- 40,000 a year, two per toy car. One piece must serve left and right.
- It carries both axles, holds up the deck and supports a rear spoiler.
- Datum: floor below the rear axle; x forward, z up.
- Axles: 2 mm steel, turning freely, at z 15, x 0 and 55.5.
- Deck: 2 mm thick, underside at z 20. Slots 10.2 × 2.2 mm at x 0 and 55.5. In this plate's plane the deck ends at x −14.2, with free space behind.
- Spoiler: 2 mm thick, underside at z 42.5. Slot 6.7 × 2.2 mm at x −35.
- Both are held from above by 2.3 mm tapping screws, reaching 3 mm below the deck's top face and 6 mm below the spoiler's. A 2.5 mm round hole in the middle of each slot clears the screw.
- Load: up to 20 N upward from an axle.
- Keep 5 mm off the floor. Dry rooms; a child assembles it by hand.

One flat outline can join rail and spoiler post, so a separate post and its joint disappear. A flat plate without a face side also fits left and right. I cut it by laser from 2 mm plywood, which suits the 2.2 mm slots.

The tabs are 10 and 6.5 mm wide and end 0.25 mm below the upper plate's face, so the screw heads clamp that plate. Each tab is split 1.6 mm wide. The 2.3 mm screw cuts into the split and spreads the tab in its slot. The split runs 0.5 mm past the screw's end and has rounded corners. At the deck it stops at z 18.5, leaving 2.4 mm of wood above the axle hole.

Axle holes are 2.2 mm. At 20 N the wood sees 20/(2 × 2) = 5 MPa, so no bush is needed.

The post starts at x −14.5, 0.3 mm behind the deck, and is about 10 mm wide at its narrowest. The lower edge stays at z 7 or above.

The part in CadQuery (millimetres):

```python
"""Side plate. Rail and spoiler post in one; the sketch's y is the height above the floor."""

import cadquery as cq

PLY = 2
TAB_SHORT = 0.25  # a tab ends this far below the face, so that the screw's head clamps the plate
SPLIT_W, SPLIT_R = 1.6, 0.6  # the split is the screw's pilot
WHEELBASE = 55.5
AXLE_Z = 15
DECK_Z = 20  # 2.4 of wood stays between each axle hole and the split above it
DECK_TOP = DECK_Z + PLY
PLATE_TAB = 10
PLATE_SILL, PLATE_ARCH = 7, 9
ARCH_X = (13.5, 17, 38.5, 42)
PLATE_HEEL = [(-30, 19.5), (-30, 13), (-23, PLATE_SILL)]
PLATE_NOSE = [(62, PLATE_SILL), (66, 12), (66, DECK_Z)]
POST_FOOT = [(-14.5, DECK_Z), (-14.5, DECK_TOP), (-17, 26), (-23.5, 28), (-25.5, 39.5)]
POST_BACK = (-36, 27)
POST_TOP, POST_TAB = 13, 6.5
AXLE_HOLE = 2.2
SPOILER_X, SPOILER_Z = -35, 42.5
SHORT_SCREW = 3
LONG_SCREW = 6
TIP_ROOM = 0.5  # between a screw's end and the bottom of its split


def split_tab(length, screw):
    """A tab that stands on y = 0, and the split that is taken out of it for a screw of this length."""
    high = PLY - TAB_SHORT
    deep = screw + TIP_ROOM
    tab = cq.Workplane("XY").box(length, high, PLY, centered=(True, False, False))
    gap = (
        cq.Workplane("XY")
        .box(SPLIT_W, deep, PLY, centered=(True, False, False))
        .edges("|Z and <Y")
        .fillet(SPLIT_R)
        .translate((0, PLY - deep, 0))
    )
    return tab, gap


sill = [(ARCH_X[0], PLATE_SILL), (ARCH_X[1], PLATE_ARCH), (ARCH_X[2], PLATE_ARCH), (ARCH_X[3], PLATE_SILL)]
post = [(SPOILER_X + POST_TOP / 2, SPOILER_Z), (SPOILER_X - POST_TOP / 2, SPOILER_Z), POST_BACK]
plate = (
    cq.Workplane("XY")
    .polyline(PLATE_HEEL + sill + PLATE_NOSE + POST_FOOT + post)
    .close()
    .extrude(PLY)
)

tab, split = split_tab(PLATE_TAB, SHORT_SCREW)
for x in (0, WHEELBASE):
    plate = plate.union(tab.translate((x, DECK_Z, 0))).cut(split.translate((x, DECK_Z, 0)))

tab, split = split_tab(POST_TAB, LONG_SCREW)
plate = plate.union(tab.translate((SPOILER_X, SPOILER_Z, 0))).cut(split.translate((SPOILER_X, SPOILER_Z, 0)))

axle_holes = (
    cq.Workplane("XY")
    .pushPoints([(0, AXLE_Z), (WHEELBASE, AXLE_Z)])
    .circle(AXLE_HOLE / 2)
    .extrude(PLY)
)

result = plate.cut(axle_holes)
```
